- Keeps neighbouring rollers apart in a greased crossed roller bearing, so that they do not rub on each other.
- Datum: the spacer's middle plane and axis. One roller lies above with its axis along Y, the next below with its axis along X. Both are 6 mm across and 5.8 mm long.
- The rollers' axes are 6.65 mm apart, which leaves 0.65 mm between their surfaces.
- The channel round them is a square of 6.0 mm side, formed by two V grooves.
- 40 rollers and 40 spacers fill the circle. The row needs about 1.5 mm of play in all, so that the last roller can go in, but no spacer may topple.
- Loading hole: 8.5 mm across.
- Load: only the push of one roller on the next. The output turns at 55 rpm at most.
- Grease must pass along the row.
- Quantity: 60,000 a year.

At 60,000 a year a mould pays, and PA6 slides well on greased steel. The spacer is a 5 mm disc, 1.55 mm thick, which fits the 6 mm channel.

Each face has a saddle of 3.1 mm radius, slightly wider than the roller's 3 mm, and the two saddles cross at right angles. The roller sits between the raised sides of its saddle, and these keep the disc from toppling. The saddle bottoms are 0.61 mm apart. That leaves 0.04 mm of play at each spacer, or 1.5 mm over 40. A usual moulding tolerance of 0.05 mm would use this up: each 0.01 mm more between the saddles takes 0.4 mm from the row. So the mould is corrected after its first shots, until 40 spacers leave about 1.5 mm.

A 2.3 mm hole lets grease through. It also removes the crossing point, where the wall would be thinnest; the least wall left is about 0.8 mm.

The mould parts in the middle plane. Each half forms one saddle and the hole draws along the axis, so no slides are needed. The gate is at the rim, midway between X and Y, where the disc is thickest. There its stub points into a corner of the channel; at X or Y it would rub on a groove's flank, on which the rollers run.

The model, in build123d:

```python
"""Roller spacer. A disc with a grease hole and a saddle in each face, the two crossed like the rollers between which it runs."""

from build123d import *

ROLLER_D = 6
SPACER_D, SPACER_W, SPACER_WEB, SPACER_HOLE, SADDLE_R = 5, 1.55, 0.61, 2.3, 3.1


def ring(outside, bore=0):
    with BuildSketch(mode=Mode.PRIVATE) as sketch:
        Circle(outside / 2)
        if bore:
            Circle(bore / 2, mode=Mode.SUBTRACT)
    return sketch.sketch


with BuildPart() as spacer:
    extrude(ring(SPACER_D, SPACER_HOLE), SPACER_W / 2, both=True)
    with Locations((0, 0, SADDLE_R + SPACER_WEB / 2)):
        Cylinder(SADDLE_R, ROLLER_D, rotation=(90, 0, 0), mode=Mode.SUBTRACT)
    with Locations((0, 0, -SADDLE_R - SPACER_WEB / 2)):
        Cylinder(SADDLE_R, ROLLER_D, rotation=(0, 90, 0), mode=Mode.SUBTRACT)

result = spacer.part
```
